- Joins a lift's carriage to the bracket of a wafer arm. Datum: the centre of its rear face, which sits on the carriage.
- Carriage: two wings, 54 mm tall, 29.5 to 43 mm either side. M4 threads 15 mm above and below centre, 39 mm left and 34 mm right; 3 mm dowels 38 mm either side, 4 mm proud.
- A fixed cover passes between the wings, 1 mm behind the datum.
- Arm plate: lies on the upper edge, 27 mm up. M4 screws come down 30 and 14 mm left and 2 mm right, with 3 mm dowels 22 and 6 mm left, all 5 mm in front.
- Gusset: stands on the front, 30 mm left, with M4 threads 9 mm above and 18 mm below.
- Sensor flag: on the left edge, 44 mm out, by M3 screws 22 mm above and below, 5 mm in front.
- Load: 30 N down, 118 mm in front. 60 a year.

Everything on the arm's side hangs from this plate: at most 30 N x 118 mm = 3.5 Nm, which tries to pull its top off the carriage. The two upper screws hold at 42 mm from the lower edge, so each bears 3,540 / (2 x 42) = 42 N. That is little for an M4; location matters more than strength.

- **Plate:** 54 x 88 x 10 mm, milled from 6061. An M4 thread in the 10 mm edge keeps 3 mm of metal on each side.
- **Place on the carriage:** one dowel enters a hole, the other a slot that points at it, so the distance between the dowels may scatter.
- **Arm plate:** two dowels are pressed into the upper edge between the three threads. Edge and rear face are cut in one set-up, so the arm plate stands square to the carriage.
- **Gusset screws:** they come from behind. Their heads are sunk 4.5 mm, because the cover passes 1 mm away and the left wing lies partly over them.

CAD program (build123d, mm):

```python
"""Table. The origin is the brief's datum; -x is up, +y is right as seen from the front, and +z is to the front."""

import math
from build123d import *

PITCH = {2.5: 0.45, 3: 0.5, 4: 0.7, 5: 0.8, 6: 1.0}
CLEARANCE = {2.5: 2.9, 3: 3.4, 4: 4.5, 5: 5.5, 6: 6.6}
COUNTERBORE = {2.5: 5, 3: 6, 4: 8, 5: 9.5, 6: 11}
DOWEL_D, DOWEL_L, DOWEL_PRESS = 3, 8, 0.02  # ISO 2338, pressed into one piece and sliding in the other
LEAD_IN = 0.3
SLIP = 0.04
DOWEL_SLOT_L, DOWEL_SLOT_W = 0.6, DOWEL_D + SLIP / 2  # one dowel of each pair stands in a slot
DOWEL_DEPTH = DOWEL_L / 2 + 0.5
TABLE_L = 54
TABLE_W = 88
TABLE_T = 10
TABLE_SCREWS, TABLE_SINK = [(x, y) for x in (-15, 15) for y in (-39, 34)], 4.5
TABLE_DOWELS = [(0, y) for y in (-38, 38)]
FLAG_SCREWS = [(x, TABLE_T / 2) for x in (-22, 22)]
ARM_Y = -30
GUSSET_FOOT = [(x, 0) for x in (-9, 18)]
GUSSET_SCREWS = [(x, ARM_Y + y) for x, y in GUSSET_FOOT]
FOOT_SCREWS, FOOT_DOWELS = ([(y, TABLE_T / 2) for y in ys] for ys in ((-30, -14, 2), (-22, -6)))  # in the table's edge
UP, DOWN = (Align.CENTER, Align.CENTER, Align.MIN), (Align.CENTER, Align.CENTER, Align.MAX)
CUT = Mode.SUBTRACT
CENTRE = [(0, 0)]


def on_x(x, spots=CENTRE, way=1):
    """Places at (y, z) on a face square to x; their z points out of that face."""
    return [Location(Plane((x, y, z), x_dir=(0, 1, 0), z_dir=(way, 0, 0))) for y, z in spots]


def on_y(y, spots=CENTRE, way=1):
    return [Location(Plane((x, y, z), x_dir=(1, 0, 0), z_dir=(0, way, 0))) for x, z in spots]


def on_z(z, spots=CENTRE, way=1):
    return [Location(Plane((x, y, z), x_dir=(1, 0, 0), z_dir=(0, 0, way))) for x, y in spots]


def holes(places, d, depth):
    with Locations(*places):
        Cylinder(d / 2, depth, align=DOWN, mode=CUT)


def drilled(places, d, depth):
    """Blind holes that end in the point of a 118 degree drill."""
    holes(places, d, depth)
    with Locations(*(p * Pos(0, 0, -depth) for p in places)):
        Cone(0, d / 2, d / 2 / math.tan(math.radians(59)), align=DOWN, mode=CUT)


def tapped(places, m, depth):
    """Blind threads, drilled three pitches deeper."""
    drilled(places, m - PITCH[m], depth + 3 * PITCH[m])
    holes(places, m, depth)


def lead_ins(places, d):
    with Locations(*places):
        Cone(d / 2, d / 2 + LEAD_IN, LEAD_IN, align=DOWN, mode=CUT)


def seats(places, d, depth):
    """H7 bores with a lead-in, here for the dowels."""
    holes(places, d, depth)
    lead_ins(places, d)


def dowel_holes(places, press=0):
    """Blind reamed holes for half a dowel each."""
    drilled(places, DOWEL_D - 0.2, DOWEL_DEPTH + 1)
    seats(places, DOWEL_D - press, DOWEL_DEPTH)


def dowel_slot(places, depth, angle=0):
    """It points at the other dowel of its pair: its flanks set the piece's angle, and the dowels' distance may scatter."""
    with BuildSketch(*places) as slot:
        SlotCenterToCenter(DOWEL_SLOT_L, DOWEL_SLOT_W, rotation=angle)
    extrude(slot.sketch, -depth, mode=CUT)
    with BuildSketch(*places) as mouth:
        SlotCenterToCenter(DOWEL_SLOT_L, DOWEL_SLOT_W + 2 * LEAD_IN, rotation=angle)
    extrude(mouth.sketch, -LEAD_IN, taper=45, mode=CUT)


def counterbored(places, m, sink, depth):
    holes(places, CLEARANCE[m], depth)
    holes(places, COUNTERBORE[m], sink)


with BuildPart() as part:
    Box(TABLE_L, TABLE_W, TABLE_T, align=UP)
    counterbored(on_z(TABLE_T, TABLE_SCREWS), 4, TABLE_SINK, TABLE_T)
    counterbored(on_z(0, GUSSET_SCREWS, -1), 4, TABLE_SINK, TABLE_T)
    tapped(on_x(-TABLE_L / 2, FOOT_SCREWS, -1), 4, 8)
    dowel_holes(on_x(-TABLE_L / 2, FOOT_DOWELS, -1), DOWEL_PRESS)
    dowel_holes(on_z(0, TABLE_DOWELS[:1], -1))
    dowel_slot(on_z(0, TABLE_DOWELS[1:], -1), DOWEL_DEPTH, 90)
    tapped(on_y(TABLE_W / 2, FLAG_SCREWS) + on_y(-TABLE_W / 2, FLAG_SCREWS, -1), 3, 7)

result = part.part
```
